Design the link that lets a worn robot arm swing sideways and carries the linkage for its rotation. Taking the shoulder's centre as datum, it swings on a 12 mm fore-and-aft shaft through that centre, between bearing eyes whose inner faces lie 128 and 162 mm behind; the front eye has a 19 mm radius and reaches forward to 116 mm. Two upright 8 mm pins stand 29.8 mm outside the shaft, 103.8 and 149.8 mm behind the centre, in forks with a 40 mm gap, running in flanged bushes 10 mm outside with 1 mm flanges. The swing is 80 degrees, ended by a floor 15 mm below the shaft and a wall 15 mm from it; a nut clamps the shaft's stack endwise, tipping reaches 55 N m, the wearer can twist the link by 30 N m about the vertical, and five are made a year.

Tipping bends the web between the two pins, just where it must dodge the front bearing eye. I keep the web 18.8 mm thick there and 37.6 mm high. If the front pin took everything, the stress would be 55,000 / (18.8 × 37.6² / 6) = 12.4 MPa.

That suits solid PLA, printed flat so that this stress runs along the layers. Sideways, the wearer's 30 N m gives 30,000 / (37.6 × 18.8² / 6) = 13.5 MPa. Both at once add up to 12.4 + 13.5 = 25.9 MPa at a corner of the web, about half of the 50 MPa that solid PLA bears along its layers.

The 37.6 mm height fills the 40 mm forks, less two bush flanges and 0.4 mm of play. The neck on the shaft is 33 mm long, 0.5 mm short of each eye. It is bored 14 mm for a steel sleeve, so that the nut clamps metal and the plastic cannot creep. Flats 15 mm above and below the shaft land on the wall and the floor, so no separate stop is needed. Bush seats and sleeve bore are reamed.

CAD program (CadQuery, mm):

```python
"""Base link."""

import math
import cadquery as cq

LEAD_IN = 0.5
BAR_W = 20
BAR_H = 60
FORK_T = 10
FORK_GAP = BAR_H - 2 * FORK_T
BUSH_OD = 10
BUSH_FLANGE_T = 1
BARREL_H = FORK_GAP - 2 * BUSH_FLANGE_T - 0.4
COUPLER, COUPLER_AT = 108, 16  # shoulder's centre to front pin: distance, and degrees outward from straight back
SPREAD = 46  # front pin to rear pin
BASE_RELIEF, BASE_FILLET = 2, 2.5  # between the link and the front bearing eye
BLOCK_FRONT = -116
BLOCK_L = 58
BLOCK_CHEEK = 12
BLOCK_R = 15
BLOCK_REAR = BLOCK_FRONT - BLOCK_L
BLOCK_FRONT_EYE = 19
BALL_W = 8
SPACER_L = 4.5
SLEEVE_D = 14

PIVOT_B = (
    -COUPLER * math.cos(math.radians(COUPLER_AT)),
    -COUPLER * math.sin(math.radians(COUPLER_AT)),
)
PIVOT_A = (PIVOT_B[0] - SPREAD, PIVOT_B[1])

BARREL_FRONT, BARREL_REAR = BLOCK_FRONT - BALL_W - SPACER_L, BLOCK_REAR + BALL_W + SPACER_L

# about the shoulder's centre
link = (
    cq.Workplane("XY")
    .center(PIVOT_A[0] + SPREAD / 2, PIVOT_A[1])
    .slot2D(SPREAD + BAR_W, BAR_W)
    .extrude(BARREL_H / 2, both=True)
)
web = (
    cq.Workplane("XY")
    .polyline([
        (BARREL_REAR, PIVOT_B[1]),
        (BLOCK_FRONT, PIVOT_B[1]),
        (BLOCK_FRONT, -BLOCK_R - 3),
        (BARREL_REAR, -BLOCK_R - 3),
    ])
    .close()
    .extrude(BARREL_H / 2, both=True)
)
relief = (
    cq.Workplane("XY", origin=(BARREL_FRONT, -BLOCK_FRONT_EYE - BASE_RELIEF, 0))
    .box(BLOCK_CHEEK + 2 * BASE_RELIEF, BAR_W, 2 * BARREL_H, centered=(False, False, True))
    .edges("|Z")
    .fillet(BASE_FILLET)
)
link = link.union(web).cut(relief)

# the neck's two flats are the stops of the abduction
neck_plane = cq.Workplane("YZ", origin=(BARREL_REAR, 0, 0))
neck_l = BARREL_FRONT - BARREL_REAR
flats = (
    neck_plane
    .polyline([
        (-BLOCK_R - 4, -BLOCK_R),
        (-4, -BLOCK_R),
        (4, 2 - BLOCK_R),  # they run out into the round
        (4, BLOCK_R - 2),
        (-4, BLOCK_R),
        (-BLOCK_R - 4, BLOCK_R),
    ])
    .close()
    .extrude(neck_l)
)
sleeve = neck_plane.circle(SLEEVE_D / 2).extrude(neck_l)
neck = neck_plane.circle(BLOCK_R - 1).extrude(neck_l).union(flats).cut(sleeve)
link = link.union(neck)

pins = (
    cq.Workplane("XY")
    .pushPoints([PIVOT_A, PIVOT_B])
    .circle(BUSH_OD / 2)
    .extrude(BARREL_H, both=True)
)
link = link.cut(pins)
link = (
    link.edges("%CIRCLE")
    .filter(lambda e: abs(e.radius() - BUSH_OD / 2) < 1e-4)
    .chamfer(LEAD_IN)
)

result = link
```
